Background: this mirror-bright plate suggests ribs on the left side of a robot's waist, and carries one end of an ornamental hose. x runs to her left from the centre plane, y backwards from the body axis, z up from the floor.

- The belly shell carries it. Half width 121 mm at z 1080, 106 mm at z 1145; front at y −82.
- Centre armour ends at x 52.
- Hip armour below has its upper edge through x 52.3, z 1066; x 100, z 1072; and x 160, z 1091.
- The chest turns above z 1173.75.
- The hanging arm's inner side is at x 138 at z 1118, and at x 142 at z 1083.
- A hose socket with a 10 mm foot is glued on near x 105, y −27, z 1157. The hose weighs 28 g.
- The ribs should stand out from the waist at the flank.
- Make 100 a year.

To look like ribs, the plate has to leave the waist and still miss the arm. Its flank swells most at z 1118, to about 13 mm off the shell at the plate's rear edge, y −10. With the 2.2 mm wall, its outside reaches about x 125 there. The waist widens downward, so the tightest place is the rear lower corner: it reaches about x 133 at z 1083, and 9 mm stays free to the hanging arm. In front it lies close on the shell, and there the glue holds.

Three slanted slots leave ribs about 15 mm wide between them. Their corners are rounded to 3 mm. The top slot ends at x 99, so the hose socket lands on solid wall.

The edges keep 0.3 mm to the centre and hip armour. The top stops at z 1172.25, clear of the turning chest by 1.5 mm.

This flared shape would need a costly tool to mould. It is printed in resin, then painted in chrome.

The model, in CadQuery:

```python
"""Left rib plate."""

import math
import cadquery as cq

GLUE = 0.15
ARMOUR_WALL = 2.2
WAIST_SEAM = 1173
SHELL_LEAN = 0.07
BELLY = ((860, 158, -76, 0, 108, 3), (925, 159, -80, 0, 110, 3), (965, 155, -80, 0, 109, 2.9), (1008, 145, -80, 0, 102, 2.8), (1040, 135, -82, 0, 92, 2.6), (1080, 121, -82, 0, 80, 2.5),
         (1115, 111, -82, 0, 73, 2.5), (1145, 106, -82, 0, 70, 2.5), (1185, 104, -82, 0, 70, 2.5))
RIB_FLARE = ((860, 0), (1030, 0), (1060, 6), (1090, 13), (1118, 14), (1145, 4), (1160, 0), (1185, 0))  # z, how far the ribs stand off the flanks
ARMOUR_BACK = -10
PLATE_GAP = 0.3
FRAME_EDGE = 52
WINDOW_CORNER = 3
RIB_FOOT = ((FRAME_EDGE, 1066), (100, 1072), (160, 1091))
RIB_SLOTS = (((62, 1136), (63, 1153), (92, 1164), (99, 1150)), ((62, 1103), (61, 1120), (104, 1137), (114, 1121)), ((72, 1077), (66, 1089), (118, 1108), (124, 1094)))


def row_at(rows, z):
    """The row of a table at height z, on curves that pass through its rows and never overshoot them."""
    k = min(max(sum(r[0] <= z for r in rows) - 1, 0), len(rows) - 2)

    def rate(i, c):
        i = min(max(i, 0), len(rows) - 2)
        return (rows[i + 1][c] - rows[i][c]) / (rows[i + 1][0] - rows[i][0])

    def slope(i, c):
        p, q = rate(i - 1, c), rate(i, c)
        return 2 * p * q / (p + q) if p * q > 0 else 0

    h = rows[k + 1][0] - rows[k][0]
    t = (z - rows[k][0]) / h
    return [(1 + 2 * t) * (1 - t) ** 2 * rows[k][c] + t * (1 - t) ** 2 * h * slope(k, c) + t * t * (3 - 2 * t) * rows[k + 1][c] + t * t * (t - 1) * h * slope(k + 1, c)
            for c in range(1, len(rows[0]))]


def oval(t, half, depth, n):
    """A point of a section at angle t from the front. n: 2 an ellipse, 4 nearly square."""
    s, c = math.sin(t), math.cos(t)
    r = (abs(s) ** n + abs(c) ** n) ** (-1 / n)
    return half * r * s, -depth * r * c


def figure(rows, lean=0):
    """The surface through rows (z, half width, front, widest line, back, n), as a function of angle and height.
    lean drafts the flanks for a forming tool."""
    def point(t, z):
        half, front, mid, back, n = row_at(rows, z)
        x, y = oval(t, half, mid - front if math.cos(t) > 0 else back - mid, n)
        return x * (1 + lean * y / half), mid + y, z
    return point


def levels(point, z0, z1, step):
    """Heights at even steps along the surface."""
    fine = [z0 + (z1 - z0) * k / 400 for k in range(401)]
    run = [0]
    for a, b in zip(fine, fine[1:]):
        run.append(run[-1] + max(math.dist(point(t, a), point(t, b)) for t in (0, math.pi / 2, math.pi)))
    count = max(round(run[-1] / step), 4)
    heights = [z0]
    for k in range(1, count):
        s = run[-1] * k / count
        i = sum(r <= s for r in run) - 1
        heights.append(fine[i] + (fine[1] - fine[0]) * (s - run[i]) / (run[i + 1] - run[i]))
    return [*heights, z1]


def lifted(point, t, z, out, level=False):
    """The point that lies out above the surface; with level, at the same height."""
    around = cq.Vector(point(t + 0.004, z)) - cq.Vector(point(t - 0.004, z))
    up = cq.Vector(point(t, z + 0.05)) - cq.Vector(point(t, z - 0.05))
    normal = around.cross(up).normalized()
    if level:
        normal = cq.Vector(normal.x, normal.y, 0) * (1 / (1 - normal.z ** 2))
    return cq.Vector(point(t, z)) + normal * out


def surface(point, heights, out, count):
    turns = [math.tau * k / count - math.pi for k in range(count)]
    grid = [[lifted(point, t, z, out, z in (heights[0], heights[-1])) for t in turns] for z in heights]
    face = cq.Face.makeSplineApprox([row + row[:1] for row in grid], tol=0.05, minDeg=3, maxDeg=3)
    edges = sorted(face.Edges(), key=lambda e: e.Center().z)
    return face, [cq.Wire.assembleEdges([e]) for e in (edges[0], edges[-1])]


def layer(point, heights, inner, outer, count=64):
    """The wall between two offsets of a surface, open at both ends."""
    outside, rims = surface(point, heights, outer, count)
    inside, mouths = surface(point, heights, inner, count)
    ends = [cq.Face.makeFromWires(rim, [mouth]) for rim, mouth in zip(rims, mouths)]
    return cq.Solid.makeSolid(cq.Shell.makeShell([outside, inside, *ends])).fix()


belly_front = figure(BELLY, lean=SHELL_LEAN)


def girdle_point(t, z):
    x, y, z = belly_front(t, z)
    return x + row_at(RIB_FLARE, z)[0] * math.sin(t) ** 7, y, z


def girdle():
    """The wall that the waist and hip armour is cut from."""
    return layer(girdle_point, levels(girdle_point, 868, WAIST_SEAM + 4, 6), GLUE, GLUE + ARMOUR_WALL, 80)


def plate(wall, outline, slots=()):
    """A plate of armour: an outline with rounded slots, cut from the front of a wall."""
    front = cq.Workplane("XZ", origin=(0, ARMOUR_BACK, 0))
    pattern = front.polyline(outline).close().extrude(120)
    for slot in slots:
        pattern = pattern.cut(
            cq.Workplane("XZ", origin=(0, ARMOUR_BACK, 0))
            .polyline(slot).close().extrude(120)
            .edges("|Y").fillet(WINDOW_CORNER)
        )
    pieces = cq.Workplane(obj=wall).intersect(pattern).solids().vals()
    return cq.Workplane(obj=max(pieces, key=lambda s: s.Volume()))


def make_left_rib_plate():
    edge, top = FRAME_EDGE + PLATE_GAP, WAIST_SEAM - 0.75
    return plate(girdle(), [(edge, top), *((max(x, edge), z + PLATE_GAP) for x, z in RIB_FOOT), (160, top)], slots=RIB_SLOTS)


result = make_left_rib_plate()
```
